Eight identical poles line a steel cup of 97 mm bore that turns at 2,435 rpm round a stator 84 mm in diameter and 40 mm long; at 20,000 motors a year that makes 160,000. The running gap must stay between 0.5 and 1 mm. Measured from the stator's middle, the cup's straight wall begins at -27 mm, and a fixed skirt inside its rim comes down to +32 mm. Together the poles deliver 1.47 N·m, in air from -25 to 60 °C, and magnet cost weighs heavily in this motor.

Cost rules out rare-earth grades, and there is radial room for a thick, cheap magnet, so this is ferrite. It is pressed and fired to a plain arc, and both curved faces are then ground, because they set the air gap and the glue line.

The inner radius is 42.7 mm, 0.7 mm off the stator. The outer is 48.45 mm, which leaves 0.05 mm for glue. That makes 5.75 mm of magnet against 0.75 mm of gap and glue, so the field keeps about 5.75/6.5 = 88% of the material's remanence.

Each arc spans 41° of its 45° share. The 4° left over is 3 mm at the inner face, room for a spacer while the glue sets.

At 46 mm it overhangs the stator by 3 mm at each end, and it stays on the cup's straight wall. Rotation presses the magnet outward with 0.042 × 255² × 0.0456 = 125 N, so in running the glue mainly resists about 4 N of drive force.

CAD program (build123d, mm):

```python
"""Magnet."""

from build123d import *

CUP_R = 51
CUP_T = 2.5
MAGNET_ARC = 41
MAGNET_L = 46
AIR_GAP = 0.7
GLUE = 0.05
STACK_D = 84
MAGNET_R = (STACK_D / 2 + AIR_GAP, CUP_R - CUP_T - GLUE)
stock = 0

with BuildPart() as magnet:
    with BuildSketch(Plane.XZ.rotated((0, 0, -MAGNET_ARC / 2))):
        with Locations((sum(MAGNET_R) / 2, 0)):
            Rectangle(MAGNET_R[1] - MAGNET_R[0] + 2 * stock, MAGNET_L)
    revolve(axis=Axis.Z, revolution_arc=MAGNET_ARC)

result = magnet.part
```
